An outdoor robot's battery hangs on a flat 322 × 266 mm cover plate under the hull, and the joint between plate and hull must keep out spray to IP55 through many battery changes. From the plate's centre, with y rearward, the hull's opening is 273 × 223 mm; twelve M5 screws sit at (±150, ±122), (±45, ±122) and (±150, ±40), and four studs with 8 mm heads on 4.5 mm necks at (±150, ±62), from which the plate is freed by drawing it 8 mm rearward. Design the seal for this joint, 100 a year.

The joint is flat, wide and opened often, so I use a full-face gasket that is bonded to the plate and comes away with it. A cord in a groove would need a thicker plate. The material is 2 mm closed-cell EPDM sponge, which stands weather and ozone. It is laser-cut, with no die to pay for. The screws squeeze it to 1.6 mm, which takes about 0.05 MPa, or 1.2 kN over its 23 400 mm². Solid rubber can't give way like that in so wide and thin a band: even if it slipped freely on the hull, it would take about 7 MPa, or 160 kN, and twelve M5 screws give some 50 kN.

The outline follows the plate and the inside follows the opening, so the band is 24.5 mm wide at the sides and 21.5 mm at the ends. A screw driven home would crush the sponge round it, and a plain 5.5 mm hole has no room for a stop. So the twelve screw holes are 10 mm, for a stainless steel ring 10 mm across, 5.5 mm in the bore and 1.6 mm thick round each screw, bonded to the plate like the gasket. That leaves at least 5.5 mm of unbroken sponge toward the opening.

The gasket moves with the plate, so it needs the studs' keyholes too: a 9 mm hole for the head, 8 mm forward of the stud's resting place, and a 5.5 mm slot for the neck. Between keyhole and opening 9 mm of rubber is left.

The part in build123d (millimetres):

```python
"""Belly gasket."""

from build123d import *

SIDES = (-1, 1)  # right, left
CLEAR = {1.6: 1.8, 3: 3.4, 4: 4.5, 5: 5.5, 6: 6.6, 8: 9}  # ISO 273 medium
BATTERY = (270, 212, 84)
BATTERY_PLAY = 1.5
BELLY = (322, 266)
BELLY_GASKET = 2  # closed-cell sponge
BELLY_STOP = (CLEAR[5], 10, 1.6)  # the steel ring round each screw, which stops the squeeze: bore, width, thickness
BELLY_SCREW = (150, 122)
BELLY_PITCH = (45, 40)
HANGER_Y, HANGER_D, HANGER_NECK, BELLY_SLIDE = 62, 8, (4.5, 8), 8  # without its screws the plate hangs on four studs, until it is drawn rearward


def corners(half, at=(0, 0)):
    return sorted({(at[0] + i * half[0], at[1] + j * half[1]) for i in SIDES for j in SIDES})


BELLY_BOLTS = corners(BELLY_SCREW) + corners((BELLY_PITCH[0], BELLY_SCREW[1])) + corners((BELLY_SCREW[0], BELLY_PITCH[1]))
HANGERS = corners((BELLY_SCREW[0], HANGER_Y))


def rounded(size, radius, z=0):
    with BuildSketch(Plane.XY.offset(z)) as shape:
        RectangleRounded(*size, radius)
    return shape.sketch


def battery_opening(z):
    return rounded((BATTERY[0] + 2 * BATTERY_PLAY, BATTERY[1] + 2 * BATTERY_PLAY + BELLY_SLIDE), 6, z)


def keyholes():
    with BuildSketch() as holes:
        with Locations(*[(x, y - BELLY_SLIDE / 2) for x, y in HANGERS]):
            SlotCenterToCenter(BELLY_SLIDE, HANGER_NECK[0] + 1, rotation=90)
        with Locations(*[(x, y - BELLY_SLIDE) for x, y in HANGERS]):
            Circle(HANGER_D / 2 + 0.5)
    return holes.sketch


with BuildPart() as gasket:
    extrude(rounded(BELLY, 11), BELLY_GASKET)
    extrude(battery_opening(0), BELLY_GASKET, mode=Mode.SUBTRACT)
    with Locations(*BELLY_BOLTS):
        Hole(BELLY_STOP[1] / 2)
    extrude(keyholes(), BELLY_GASKET, mode=Mode.SUBTRACT)

result = gasket.part
```
